Wires with their plugs already on pass through the middle of a robot joint, and this part keeps them off a motor shaft with a 19 mm bore that spins at about 3,000 rpm round it. It also turns an encoder ring with the joint's output, without play: at the front it sits in a 16.06 mm socket 6 mm deep in the output plate, where an M3 cone point screw comes in from the side 3.5 mm from the socket's bottom, and at the rear its last 5 mm are bonded into the ring, whose inner stop lies 124 mm from that bottom. To set the ring's gap it must slide 1 mm each way before the screw is tightened; 400 a year.

Drawn 6061 tube of 16 × 1 mm is nearly the finished part. It clears the spinning shaft by 1.5 mm all round, and leaves a 14 mm bore for the plugs. But drawn tube may come about 0.08 mm over size, and socket and ring leave only 0.06 mm; so where it is over, I turn the last 6 mm of each end down to 16 mm. Only the encoder ring's drag loads it, so 1 mm of wall is enough.

I face it to 123 mm, which puts its front end 1 mm from the socket's bottom in the middle of its travel. Both ends get a 0.3 mm chamfer outside to enter their bores. Facing and slotting leave burrs and sharp edges inside the bore, where plugs are drawn through and live wires twist; so I break those too, by 0.2 mm at both ends and by 0.2 to 0.3 mm round the slot.

A screw pressing on a plain thin tube would dent it, and could slip. So the front end has one open slot, 2 mm wide and 4.5 mm deep, and the cone point wedges between its sides and takes out the play. The screw sits 2.5 mm from the tube's end. Add 1 mm for travel and 1 mm for half the cone's seat, and the slot's depth follows.

CAD program (build123d, mm):

```python
"""Cable tube 25. Turns with the output: guards the cable inside the motor shaft and carries the output encoder's ring.
It is pushed back until the ring's shoulder meets the guide bush, and drawn forward by 0.3 mm on a dial; a cone point then wedges in its slot, and drives it without play.
The tube's own z = 0 is its front end, 1 mm short of the socket's bottom in the middle of its travel; +z points to the output."""

from dataclasses import dataclass
from build123d import *

FLANGE_T = 3
END_TURNS = 4
BRAKE_FLANGE = 2.5
READER_GAP = 9
READER_T = 2
CARRIER_T = 4
PAD_T = 0.5
POWER_DRIVER = (72, 62)
WAVE_ROOM = 1
RADIAL_BOLTS = 8
ODD_BOLT = 1.5
CONE_SEAT = 2
TUBE_FLOAT = 1
BORE_BREAK = 0.2  # edges inside the bore, where plugs and wires pass


@dataclass(frozen=True)
class Drive:
    """One size of joint drive. Its z = 0 is the seat in the link, and +z points to the output."""

    size: int  # of the hat-type strain wave reducer, high-torque series
    ring: tuple  # crossed roller bearing: outside, raceway, bore, width
    fixed: tuple  # bolt circle, count, thread, screw length
    spline: tuple  # circular spline: outside, width; flexspline: outside, bore of its rim
    output: tuple  # bolt circle, screw length, metal under the heads, count
    plate: tuple  # output plate: outside, thickness; the link's bolt circle and thread
    motor: tuple  # stator outside, stack length, rotor outside, rotor bore
    case: tuple  # motor housing: pilot, body, standoff circle
    bearing: tuple  # ISO 15 number, bore, outside, width, inner ring's outside
    seal: tuple  # lip seal on the motor's side: outside, width
    nose: tuple  # lip seal on the output's side: bore, outside, width
    cord: tuple  # O-ring under the output plate: bore, cord
    tube: tuple  # cable tube: outside, wall; the motor shaft's bore
    brake: tuple  # outside, length, N m
    rating: tuple  # motor watts; rated and peak N m at the joint; N m that the motor holds for good at standstill
    grams: tuple  # reducer, stator, rotor, brake
    driver: tuple

    rim_z = 2 * FLANGE_T
    ring_z = 3 * FLANGE_T
    heads_z = property(lambda s: s.ring_z + s.ring[3])
    spline_z = property(lambda s: s.heads_z + 0.5)
    plate_z = property(lambda s: s.spline_z + s.spline[1])
    out_z = property(lambda s: s.plate_z + s.plate[1])
    front_z = property(lambda s: FLANGE_T - s.bearing[3])
    stack_z = property(lambda s: s.front_z - 1 - END_TURNS - s.motor[1])
    wall_z = property(lambda s: s.stack_z - END_TURNS - 1)
    rear_wall = property(lambda s: max(s.bearing[3] + WAVE_ROOM + 2, 9))
    back_z = property(lambda s: s.wall_z - s.rear_wall)
    brake_z = property(lambda s: s.back_z - s.brake[1])
    reader_z = property(lambda s: s.brake_z - READER_GAP)
    carrier_z = property(lambda s: s.reader_z - READER_T - CARRIER_T)
    driver_z = property(lambda s: s.carrier_z - PAD_T)
    tail = property(lambda s: s.bearing[1] - 1)
    lead_r = property(lambda s: s.motor[0] / 2 - 3.5)
    standoff = property(lambda s: round(s.back_z - BRAKE_FLANGE - s.reader_z))
    tube_z = property(lambda s: s.out_z - 2 - TUBE_FLOAT)
    tube_l = property(lambda s: s.tube_z - s.reader_z + 1)


LARGE = Drive(25, (110, 92, 68, 21), (102, 12, 4, 40), (85, 10, 63.5, 88), (77, 25, 7.5, 16), (90, 12, 52, 6), (76, 26, 44, 28), (92, 84, 75), (6805, 25, 37, 7, 28.8),
              (32, 4), (22, 28, 4), (67, 1), (16, 1, 19), (66, 13.5, 2), (400, 87, 204, 2), (1310, 430, 150, 240), POWER_DRIVER)
UNDER = (Align.CENTER, Align.CENTER, Align.MAX)
CUT = Mode.SUBTRACT


def outline(*points):
    """A flat face through (x, y) or (x, y, corner radius)."""
    face = Face(Wire.make_polygon([p[:2] for p in points]))
    for x, y, r in (p for p in points if len(p) > 2):
        face = face.fillet_2d(r, [face.vertices().sort_by_distance((x, y, 0))[0]])
    return face if face.normal_at().Z > 0 else -face


def section(*points):
    """Half the section of a round piece through (diameter, z), with a chamfer as third size, or a radius as fourth."""
    flat = []
    for before, p, after in zip(points[-1:] + points[:-1], points, points[1:] + points[:1]):
        a, b, c = (Vector(q[0] / 2, q[1]) for q in (before, p, after))
        flat += [(v.X, v.Y) for v in (b + (n - b).normalized() * p[2] for n in (a, c))] if len(p) == 3 else [(b.X, b.Y, *p[3:])]
    return Plane.XZ * outline(*flat)


def radial_z(s, angle):
    """Height in the drive of a screw in the output plate's side; one at angle 0 would sit ODD_BOLT lower."""
    return s.out_z - s.plate[1] / 2 + 0.5 - ODD_BOLT * (angle == 0)


def tube_screw_angle(s):
    return 112.5 if s.output[3] > RADIAL_BOLTS else 180


def tube_slot_depth(s):
    return s.tube_z - radial_z(s, tube_screw_angle(s)) + CONE_SEAT / 2 + TUBE_FLOAT


s = LARGE

d, bore = s.tube[0], s.tube[0] - 2 * s.tube[1]
with BuildPart() as part:
    revolve(section((bore, -s.tube_l, BORE_BREAK), (d, -s.tube_l, 0.3), (d, 0, 0.3), (bore, 0, BORE_BREAK)), Axis.Z)
    with PolarLocations(d / 2, 1, tube_screw_angle(s)):
        Box(4 * s.tube[1], CONE_SEAT, tube_slot_depth(s), align=UNDER, mode=CUT)
    # a wedge with 45 degree flanks breaks the slot's edges in the bore; its outer edges stay square, for the cone point bears on them
    t = 4 * BORE_BREAK
    wide, high = CONE_SEAT + 1.5 * t, 2 * tube_slot_depth(s) + 1.5 * t
    with PolarLocations(bore / 2, 1, tube_screw_angle(s)):
        Wedge(wide, t, high, t, t, wide - t, high - t, rotation=(0, 0, -90), mode=CUT)

result = part.part
```
